- Purpose: lets a child wind a toy's spring one way, then passes the spring's torque to the first gear.
- Datum: 0.1 mm behind the floor of that gear's cup, on the shaft's axis; aft is positive.
- Cup: reaches to 3.3, with 12 inward teeth, tips at 6.25 mm radius and roots at 6.75.
- Shaft: 2 mm steel, knurled, turning with this part.
- Case wall: from 3.5 to 4.5, with a 6.8 mm hole.
- Spring: strip 0.1 x 8.5 mm, from 4.75 to 13.25. Its inner end is a small hook, and the first coil has a radius of 3.05 mm. If the part turns backward, the hook must ride over it unharmed.
- Torque: 17 N mm in use, 35 when overwound, and perhaps 340 for a moment if the knob is forced backward.
- Greased, and often wet. 100,000 a year.

Pawls, shaft hub and spring core turn together, so they are one acetal moulding. Acetal springs back, and slides when wet.

Two curved pawls, 1 mm thick and 3.2 mm wide, lie opposite each other in the cup. Clicking past a tooth bends a tip inward by 0.5 mm. Over about 8 mm of free length that is 1.5 x 1 x 0.5 / 8² = 1.2 % strain. Their holding faces match the teeth and are steep, about 66 degrees, so the load presses the pawls in and they can't slip out on grease. A 2.4 mm spoke joins them to the core for the forced case.

The core is about 6 mm across, passes the 6.8 mm hole and carries the full width of the strip. A rounded catch takes the hook. Behind it a ramp lifts the hook when the core turns backward. The shaft is gripped in a 1.97 mm bore inside the spring's length only.

CAD program (build123d, mm):

```python
"""Ratchet. Two pawls on z = 0, and the core on which the spring winds."""

import math
from build123d import *

RIB_DRAFT = 0.5
HOLE_DRAFT = 0.7
PLAY = 0.1
SHAFT_D = 2
LEAD_IN = 0.3
GEAR_PLAY = 0.1
GRIP = 0.03  # every pressed shaft is knurled: its crests stand about 0.1 proud and cut 0.12 into the bore; they aren't drawn
MAIN_Y, MAIN_W = 9.8, 4
CUP_FLOOR = 1.2
CLICK_TIP_R = 6.25
CLICK_ROOT_R = 6.75
CLICK_LEAN = 2
PAWL_R, PAWL_T, PAWL_W, PAWL_ROOT, PAWL_TIP, PAWL_NOSE, SPOKE_W = 5.5, 1, 3.2, -52, 45, 20, 2.4
PAWL_Y = MAIN_Y + MAIN_W + CUP_FLOOR + PLAY
CORE_D, NOTCH_R, NOTCH_RAMP = 6, 1.8, 110  # turned backward, the core's ramp lifts the spring's inner hook and passes under it
CASE_WALL = 1
SPRING_WALL_Y = PAWL_Y + PAWL_W + 0.3
STRIP_T = 0.1
STRIP_W = 8.5
OPEN_COILS = (3.05, 3.05, 3.7, 4.4)  # the strip's radius at each half turn, from the core to the packed coils
HOOK_R = 0.55
BARREL_Y = SPRING_WALL_Y + CASE_WALL + 0.15
SPRING_Y = BARREL_Y + PLAY


def slope(degrees):
    return math.tan(math.radians(degrees))


def polar(radius, degrees):
    return radius * math.cos(math.radians(degrees)), radius * math.sin(math.radians(degrees))


def post(x, y, z0, z1, d, draft=RIB_DRAFT):
    """A round post that is d across at z1, and thicker toward z0."""
    return Solid.make_cone(d / 2 + abs(z1 - z0) * slope(draft), d / 2, abs(z1 - z0), Plane((x, y, z0), z_dir=(0, 0, z1 - z0)))


def socket(x, y, z0, z1, d, draft=RIB_DRAFT):
    """A hole that is d across at z1, with a lead-in at its mouth z0."""
    mouth = d + 2 * abs(z1 - z0) * slope(draft)
    hole = post(x, y, z0, z1, d, draft) if draft else rod((x, y, z0), (0, 0, z1 - z0), d, abs(z1 - z0))
    return hole.fuse(post(x, y, z0, z0 + math.copysign(LEAD_IN + 0.1, z1 - z0), mouth - 0.2, 45))


def rod(start, way, d, length):
    return Solid.make_cylinder(d / 2, length, Plane(start, z_dir=way))


def press_bore(z0, z1, shaft_d=SHAFT_D):
    """The hole for a knurled shaft, which enters at z0."""
    return socket(0, 0, z0, z1, shaft_d - GRIP, 0)


def ratchet_relief():
    """The arbor is gripped inside the spring's core only."""
    return post(0, 0, 0, SPRING_Y - PAWL_Y, SHAFT_D + GEAR_PLAY, HOLE_DRAFT)


inner, outer, length = PAWL_R - PAWL_T / 2, PAWL_R + PAWL_T / 2, SPRING_Y + STRIP_W - PAWL_Y
with BuildPart() as ratchet:
    with BuildSketch() as arms:
        with BuildLine():
            ThreePointArc(polar(inner, PAWL_ROOT), (inner, 0), polar(inner, PAWL_TIP))
            Polyline(polar(inner, PAWL_TIP), polar(outer, PAWL_TIP + CLICK_LEAN), polar(CLICK_TIP_R - 0.01, PAWL_TIP + CLICK_LEAN),
                     polar(CLICK_ROOT_R - 0.01, PAWL_TIP), polar(outer, PAWL_TIP - PAWL_NOSE))
            ThreePointArc(polar(outer, PAWL_TIP - PAWL_NOSE), (outer, 0), polar(outer, PAWL_ROOT))
            Line(polar(outer, PAWL_ROOT), polar(inner, PAWL_ROOT))
        make_face()
        add(arms.sketch.rotate(Axis.Z, 180))
        add(Rectangle(2 * outer + 1, SPOKE_W, rotation=PAWL_ROOT, mode=Mode.PRIVATE) & Circle(outer, mode=Mode.PRIVATE))
    extrude(amount=PAWL_W)
    end_d = CORE_D - 2 * STRIP_W * slope(HOLE_DRAFT)
    add([post(0, 0, 0, length - LEAD_IN, end_d, HOLE_DRAFT), post(0, 0, length - LEAD_IN, length, end_d - 2 * LEAD_IN, 45)])
    with BuildSketch(Plane.XY.offset(SPRING_Y - PAWL_Y)):  # the notch of the inner hook: a rounded catch, and a ramp behind it
        bend_x, bend_r = OPEN_COILS[0] - HOOK_R, HOOK_R - STRIP_T / 2 - 0.02
        foot, top = (NOTCH_R, -2 * bend_r), polar(CORE_D / 2 + PLAY, -NOTCH_RAMP)
        with BuildLine():
            ThreePointArc(foot, polar(CORE_D / 2 - 0.5, -0.6 * NOTCH_RAMP), top)
            Polyline(top, (top[0], -CORE_D), (CORE_D, -CORE_D), (CORE_D, 0), (bend_x, 0), (bend_x, -bend_r), (NOTCH_R, -bend_r), foot)
        make_face()
        with Locations((bend_x, 0)):
            Circle(bend_r, mode=Mode.SUBTRACT)
    extrude(amount=STRIP_W, dir=(0, 0, 1), taper=-HOLE_DRAFT, mode=Mode.SUBTRACT)
    add([press_bore(length, 0), ratchet_relief()], mode=Mode.SUBTRACT)

result = ratchet.part
```
